Cables and air hoses run through the hollow shaft of a robot's drive. The shaft spins at up to 3,400 rpm and mustn't touch them, so a fixed guard has to stand between.

- Shaft: 20 mm bore. The guard must end level with its front end.
- Rear cap, which holds the guard: a seat 18.74 mm wide and 3.5 mm deep with a shoulder at its bottom, 86.5 mm from the shaft's front end. It is bonded there and free at the front.
- Lines: one of 6 mm and four of 4 mm, which twist and may pull sideways with 10 N.
- A plastic edge bush with a 4 mm stem goes into each mouth.
- Grease and oil mist.
- 1,800 a year.

Drawn 304 tube, 19 mm outside with a 1 mm wall, comes smooth and rustproof, and needs only sawing to 87 mm and one end faced and turned. It leaves 0.5 mm to the shaft all round and 17 mm inside for the lines and bushes.

The wall is stiff enough: 10 N at the free end bends it by 10 x 83³ / (3 x 190,000 x 2,300) = 0.004 mm. Lean is the greater danger, since a third of a degree over the length uses up the gap. A sawn end wouldn't stand straight. So the rear end is faced, which brings the tube to 86.5 mm, and its last 4 mm are turned to 18.7 mm, true to that face. The end stands on the seat's shoulder while the bond sets.

The turned part is 0.5 mm longer than the seat is deep, so the tube rests on its end and not on the step. There the wall is still 0.85 mm.

The model, in OpenSCAD:

```openscad
/* Guard tube 20. It lies along z: its rear end, on the seat's shoulder, is at z = -48, and its front end, level with the shaft's, at z = 38.5. */

$fn = 96;

// z = 0 is the face that the frame's flange sits on, the output looks along +z, and the leads leave toward +x.
length = 28.5;  // of the reducer
flange = 5;
bore = 20;
stator_l = 16;
brake_l = 14;

NOSE = 5;
CAP_L = 15;
CAP_BOSS = 2;
TUBE_WALL = 1;
// a guard tube's end is faced and turned under its raw size, and stands square on a shoulder in the cap
TUBE_SKIM = 0.3;
TUBE_PILOT_L = 4;
chamfer = 0.3;

top = flange + length;  // the output face
rotor_z = -stator_l - 1;
brake_z = rotor_z - 1 - brake_l;
cap_z = brake_z - CAP_L;
tube_d = bore - 1;

start = cap_z - CAP_BOSS + 1;
end = top + NOSE;
r = tube_d / 2;
pilot = (tube_d - TUBE_SKIM) / 2;

module tube_outline() {
    polygon([
        [r - TUBE_WALL, start],
        [pilot - chamfer, start],
        [pilot, start + chamfer],
        [pilot, start + TUBE_PILOT_L],
        [r, start + TUBE_PILOT_L],
        [r, end],
        [r - TUBE_WALL, end]
    ]);
}

rotate_extrude() tube_outline();
```
